A flow heater for bath water has a horizontal chamber made of stainless 304 tube, 42.4 mm across with a 2 mm wall. Close its outlet end.

Water leaves through a flow switch with an M16 x 1.5 thread, 10 mm long, which seals on a flat face 22 mm across. The switch's axis is parallel to the tube's and 15 mm above it; the pipework beyond fixes this height. No air may stay in the chamber, because the heating element would burn in it.

Pressure is 0.4 bar, water up to 70 °C. The joint to the tube must be permanent and tight. The box's floor is 35.8 mm below the tube's axis. 400 a year.

The air decides where the outlet goes. The tube's bore is 38.4 mm, so its crown lies 19.2 mm above the axis. A 9 mm outlet bore on the switch's axis reaches 15 + 4.5 = 19.5 mm, 0.3 mm over the crown, and the last bubble can leave.

The outlet is so far off centre that a round cap would have to be large. A block of 46 x 50 x 20 mm, sawn from flat bar, holds both axes. It ends 22.5 mm below the tube's axis, clear of the floor, and 12.5 mm above the switch's, which leaves room for its seal.

The 20 mm thickness takes 11 mm of thread and its run-out, then the plain bore. On the other face a socket 42.6 mm across and 2 mm deep locates the tube for welding. Socket and plain bore are milled from one face, so their 15 mm offset is true. Stainless 304 welds to the tube. The pressure pushes with only 46 N.

The model, in OpenSCAD:

```openscad
// Chamber end. The origin is the outlet's mouth, and y points down; the tube stands in a socket.

$fn = 96;

eps = 0.01;

chamber_d = 42.4;
chamber_spigot = 2;
outlet_rise = 15;
outlet_bore = 9;
end_block = [46, 50, 20];
end_over = 12.5;
end_thread = 11;

end_socket = chamber_d + 0.2;

// A hole down from the origin, open at the top.
module drilled(d, depth) {
    translate([0, 0, -depth])
        cylinder(d = d, h = depth + eps);
}

// Blind thread; the core hole runs on for two pitches.
module tapped(d, depth, pitch) {
    drilled(d, depth);
    drilled(d - pitch, depth + 2 * pitch);
}

module chamber_end() {
    w = end_block[0];
    t = end_block[2];

    difference() {
        translate([-w / 2, -end_over, -t])
            cube(end_block);

        translate([0, outlet_rise, -t - eps])
            cylinder(d = end_socket, h = chamber_spigot + eps);
        drilled(outlet_bore, t + eps);
        tapped(16, end_thread, pitch = 1.5);  // for the flow switch
    }
}

chamber_end();
```
